The right side of the objective focus unit, seen from behind, needs closing, and the same part has to carry its cable socket. The unit holds a 120 V piezo stack and is wiped with water and 70% ethanol.

Measure forward from the unit's rear face and up from its underside. The side is 26 mm deep and 41 mm high. Only a strip along the rear, 4.8 mm wide, is fixed and may be touched; it has M2 threads 3 mm forward, at heights 5 and 36 mm. Everything further forward lies 0.5 mm deeper, and much of it moves.

The socket has an M9 × 0.5 thread 6 mm long, an 11 mm flange outside and a ring nut inside, 12 mm across and 2 mm thick. The nut must fit into a cavity that runs from 5 to 19.8 mm forward and from 5 to 29.5 mm up. Plugging in pushes with about 20 N. The cable's screen earths the unit's metal housing through the socket's shell and this part.

Yearly need: 200.

The cover can be held only along its rear edge, yet it takes the push of a plug further forward. It is therefore a stiff flat plate that overhangs the moving parts.

At 2 mm thick it bends very little. The socket is 8.2 mm beyond the fixed strip, so FL³/3EI = 20 × 8.2³ / (3 × 69,000 × 27.3) = 0.002 mm, against a gap of 0.5 mm. The same thickness sinks the two M2 heads flush and leaves the socket's 6 mm thread enough length for its nut.

The 9 mm socket hole is 13 mm forward and 17 mm up. There the nut clears the cavity's rear wall by 2 mm and its front by 0.8 mm.

The plate matches the unit's side, 26 × 41 mm, with its corners rounded to 1 mm. I mill it from aluminium 6061-T6, countersinks included, and anodise it black to stand the wiping.

Anodised all over, though, the plate would insulate the socket's shell and could leave the unit, with 120 V inside, without its earth. So I have the two countersinks masked before anodising and, on the inside, a ring 12 mm across round the socket hole, where the nut bears. The earth then runs from the shell through the nut, the plate and the M2 screws into the unit. The unit's two M2 threads must be bare too, and I ask its designer to have them plugged before anodising or tapped after it. An ohmmeter between shell and unit shows whether the path is closed once the cover is on.

The part in CadQuery (millimetres):

```python
"""Socket cover, drawn in its place on the unit.

Z runs up from the unit's underside. The unit's rear face is at Y = 50, and forward is towards -Y.
The cover's outer face is at X = -20.

Black anodised, but masked to stay bare for the earth: both countersinks and, on the inner face,
a ring 12 mm across round the socket hole.
"""

import cadquery as cq

SOCKET_D = 9
CLEAR = {2: 2.4, 2.5: 2.9, 3: 3.4, 4: 4.5, 5: 5.5, 6: 6.6}
FLEXURE_W = 36
FLEXURE_Y = (24, 50)
FLEXURE_H = 41
SIDE_T = 2
SIDE_SCREWS = [(z, 47) for z in (5, 36)]
FOCUS_SOCKET = (17, 37)


def countersunk(part, screws, d):
    return part.pushPoints(screws).cskHole(CLEAR[d], 2 * 1.14 * d, 90)


def make_side_cover():
    part = (
        cq.Workplane("ZY", origin=(-FLEXURE_W / 2 - SIDE_T, 0, 0))
        .moveTo(FLEXURE_H / 2, sum(FLEXURE_Y) / 2)
        .rect(FLEXURE_H, FLEXURE_Y[1] - FLEXURE_Y[0])
        .extrude(-SIDE_T)
        .edges("|X")
        .fillet(1)
    )
    return countersunk(part, SIDE_SCREWS, 2)


cover = make_side_cover()

result = cover.pushPoints([FOCUS_SOCKET]).hole(SOCKET_D)
```
